Solder joints at mains-drive voltage hang over bare aluminium in our motor, and I want the metal covered. One per motor, 3,000 a year.

The metal is the flat floor of a ring-shaped trough round the shaft axis. The floor is flat from radius 25.5 to 41.5, with rounded corners beyond. Twenty-four pin tips stand 2.5 above it at radius 28.5. An arc-shaped window, radius 27 to 40, is cut through the floor from -136° to -87°, with round ends of 6.5 beyond those angles. Two plug sockets pass through it, and nothing may hinder them; they keep outside radius 29. The voltage is 565 V, and the place reaches about 100 °C. It has to stay put before the motor is closed.

Flat metal and a small gap call for sheet: self-adhesive PET, 0.5 thick, die-cut and stuck to the floor. That leaves 2.0 mm of air under the pin tips as well as the film itself.

The ring runs from radius 25.7 to 41.3, so it covers the flat floor and stops before the rounded corners, where it would lift.

At the window a notch from -142° to -80° lets the sockets through. It doesn't cut the ring open. A strip up to radius 28.9 remains, which keeps the disc in one piece. That strip also stands 1.9 over the window's inner edge, where bare metal would otherwise face the pins almost directly. The notch's corners are rounded 1 mm, so that they don't tear when the backing is pulled off.

The model, in CadQuery:

```python
"""Insulating disc. A ring with a notch for the two sockets; it overhangs the window's inner edge."""

import math
import cadquery as cq

DISC_D, DISC_BORE, DISC_T = 82.6, 51.4, 0.5  # insulates the trough's floor from the solder joints above it
NOTCH_R, NOTCH_FROM, NOTCH_TO = 28.9, -142, -80


def polar(r, degrees):
    return r * math.cos(math.radians(degrees)), r * math.sin(math.radians(degrees))


notch = (
    cq.Workplane("XY")
    .polyline([(0, 0), polar(DISC_D, NOTCH_FROM), polar(DISC_D, NOTCH_TO)])
    .close()
    .extrude(DISC_T)
    .cut(cq.Workplane("XY").circle(NOTCH_R).extrude(DISC_T))
)

result = (
    cq.Workplane("XY")
    .circle(DISC_D / 2)
    .circle(DISC_BORE / 2)
    .extrude(DISC_T)
    .cut(notch)
    .edges("|Z")
    .filter(lambda e: e.Center().y < -1)
    .fillet(1)
)
```
